A cover is needed for the upper end of the left front corner post of a press brake. It is only a cover; it carries its own weight and the odd knock.

Measure left from the machine's middle, back from the bend line and up from the floor. The post below is 100 mm wide, from 1,590 to 1,690, with its face 150 in front of the bend line, and it ends at 1,752 high. The neighbouring covers end at 1,588 and begin at 1,692. A 6 mm roof plate above has its top at 2,496 and two M6 threads, 1,620 and 1,660 left, 126 in front. A cover cheek on the inner side has its face at 1,590 and an M5 nut 52 in front and 1,850 high. It must come off from outside. Sixty a year.

The cap continues the post's line, so it is a channel of the same 100 mm width, which leaves 2 mm to the cover on each side. It starts at 1,753, 1 mm above the post, so the two never rub.

It is folded from 2 mm DC01, laser-cut first and powder-coated after. The inner leg runs 150 mm back to the bend line and takes the M5 screw into the cheek. The outer leg is only 90 mm deep, so a key can pass behind it to that screw.

At the top, a flange 38 mm deep folds back over the roof plate and takes the two M6 screws. The legs stop at 2,488, under the roof plate, so only the flange lies on top of it. The plate's underside is at 2,490. Legs that reached up to it would leave a gap of just the plate's own 6 mm under the flange, with nothing for the paint or a slightly thick plate, and the cap couldn't be relied on to slide on. Stopping 2 mm lower makes the gap 8 mm. The flange is 90 mm wide, 5 short of each side, which keeps its bend clear of the two upright bends. Three screws hold the piece: two go in from above, and one from the side with the neighbouring cover off.

The model, in build123d:

```python
"""Left post cap."""

import math
from collections import namedtuple
from build123d import *

X, Y, Z = Vector(1, 0, 0), Vector(0, 1, 0), Vector(0, 0, 1)
CUT = Mode.SUBTRACT
STANDING = (Align.CENTER, Align.CENTER, Align.MIN)
Bolts = namedtuple("Bolts", "d length grip out spots head", defaults=["Cap"])
CLEARANCE = {3: 3.4, 4: 4.5, 5: 5.5, 6: 6.6, 8: 9, 10: 11, 12: 13.5, 16: 17.5, 20: 22}  # ISO 273, medium
CAP_HEAD = {3: 5.5, 4: 7, 5: 8.5, 6: 10, 8: 13, 10: 16, 12: 18, 16: 24, 20: 30}  # ISO 4762
FRAME_TOP = 2490
SHEET = 2
ROOF_T = 6
BEND = 2 * SHEET  # a square bend's outside radius
ROOF_Z = FRAME_TOP + ROOF_T
TOP = ROOF_Z + SHEET
POST_X, POST_FACE, POST_BACKS, POST_SEAM = (1590, 1690), -150, (0, -60), 1752
LEG_TOP = FRAME_TOP - 2  # room under the roof plate for paint and a slightly thick plate


def top_screws(*spots):
    return Bolts(6, 8, SHEET, Z, [(x, y, TOP) for x, y in spots], "Button")


POST_CAP_BOLTS = top_screws((1620, -126), (1660, -126))
CHEEK_BOLTS = [Bolts(5, 8, SHEET, X, [(POST_X[0] + SHEET, -52, z) for z in zs], "Button") for zs in ((1520, 1700), (1850,))]


def block(x, y, z, mode=Mode.ADD):
    with Locations((min(x), min(y), min(z))):
        Box(abs(x[1] - x[0]), abs(y[1] - y[0]), abs(z[1] - z[0]), align=Align.MIN, mode=mode)


def rounds(spots, way, d, length, mode=Mode.ADD):
    """A cylinder from each spot, along way."""
    with Locations(*[Plane(Vector(p), z_dir=way) for p in spots]):
        Cylinder(d / 2, length, align=STANDING, mode=mode)


def cones(spots, way, d0, d1, length, mode=Mode.ADD):
    with Locations(*[Plane(Vector(p), z_dir=way) for p in spots]):
        Cone(d0 / 2, d1 / 2, length, align=STANDING, mode=mode)


def holes(spots, way, d, depth):
    rounds(spots, way, d, depth, CUT)


def clear(bolts, depth=None, sunk=0):
    """Clearance holes of a screwed joint, with their countersinks, or counterbores sunk so deep."""
    holes(bolts.spots, -bolts.out, CLEARANCE[bolts.d], depth or bolts.grip)
    if bolts.head == "Flat":
        cones(bolts.spots, -bolts.out, 2.24 * bolts.d, bolts.d, 0.62 * bolts.d, CUT)
    if sunk:
        holes(bolts.spots, bolts.out, math.ceil(CAP_HEAD[bolts.d] + 0.9), sunk)


def outline(corners):
    """A flat face through corners (u, v) or (u, v, radius)."""
    spots, runs = [Vector(c[0], c[1]) for c in corners], []
    for k, corner in enumerate(corners):
        here = spots[k]
        arrive, leave = (here - spots[k - 1]).normalized(), (spots[(k + 1) % len(spots)] - here).normalized()
        back = corner[2] * math.tan(math.radians(arrive.get_angle(leave)) / 2) if len(corner) > 2 else 0
        runs.append((here - arrive * back, arrive, here + leave * back))
    edges = []
    for (a, arrive, b), following in zip(runs, runs[1:] + runs[:1]):
        if (b - a).length > 1e-6:
            edges.append(Edge.make_tangent_arc(a, arrive, b))
        if (following[0] - b).length > 1e-6:
            edges.append(Edge.make_line(b, following[0]))
    return Face(Wire(edges))


def prism(axis, span, corners, mode=Mode.ADD):
    """An outline extruded along an axis; its corners are (y, z) for X, (x, z) for Y and (x, y) for Z."""
    plane = {"X": Plane.YZ.offset(span[0]), "Y": Plane.XZ.offset(-span[0]), "Z": Plane.XY.offset(span[0])}[axis]
    extrude(plane * outline(corners), span[1] - span[0], dir={"X": X, "Y": Y, "Z": Z}[axis], mode=mode)


def folded(path, t, radius=None):
    """The section of a sheet that is folded along path, with the metal on the path's left."""
    spots, radius = [Vector(*p) for p in path], radius or t
    ways = [(b - a).normalized() for a, b in zip(spots, spots[1:])]
    near, far = [], []
    for spot, arrive, leave in zip(spots, ways[:1] + ways, ways + ways[-1:]):
        turn = arrive.cross(leave).Z
        other = spot + Z.cross(arrive + leave) * (t / (1 + arrive.dot(leave)))
        near.append((spot.X, spot.Y, radius + t * (turn > 0)))
        far.append((other.X, other.Y, radius + t * (turn < 0)))
    return [near[0][:2], *near[1:-1], near[-1][:2], far[-1][:2], *far[-2:0:-1], far[0][:2]]


def lip(a, b, outside, toward, reach, t):
    """A square flange, folded away from the outside, on a sheet whose outer face ends at a to b; it stands 2 t further toward."""
    plane = Plane(Vector(a), x_dir=toward, z_dir=toward.cross(-outside))
    run = Vector(b) - Vector(a)
    extrude(plane * outline(folded([(0, 0), (2 * t, 0), (2 * t, reach)], t)), run.length, dir=run.normalized())


POST = [(POST_X[0], POST_BACKS[0]), (POST_X[0], POST_FACE), (POST_X[1], POST_FACE), (POST_X[1], POST_BACKS[1])]


def make_right_post_cap():
    with BuildPart() as cap:
        prism("Z", (POST_SEAM + 1, LEG_TOP), folded(POST, SHEET))
        block((POST_X[0] + BEND + 1, POST_X[1] - BEND - 1), (POST_FACE, POST_FACE + SHEET), (LEG_TOP, TOP - BEND))
        lip((POST_X[0] + BEND + 1, POST_FACE, TOP - BEND), (POST_X[1] - BEND - 1, POST_FACE, TOP - BEND), -Y, Z, 38, SHEET)
        clear(POST_CAP_BOLTS)
        clear(CHEEK_BOLTS[1])
    return cap.part


piece = make_right_post_cap()

result = mirror(piece, about=Plane.YZ)
```
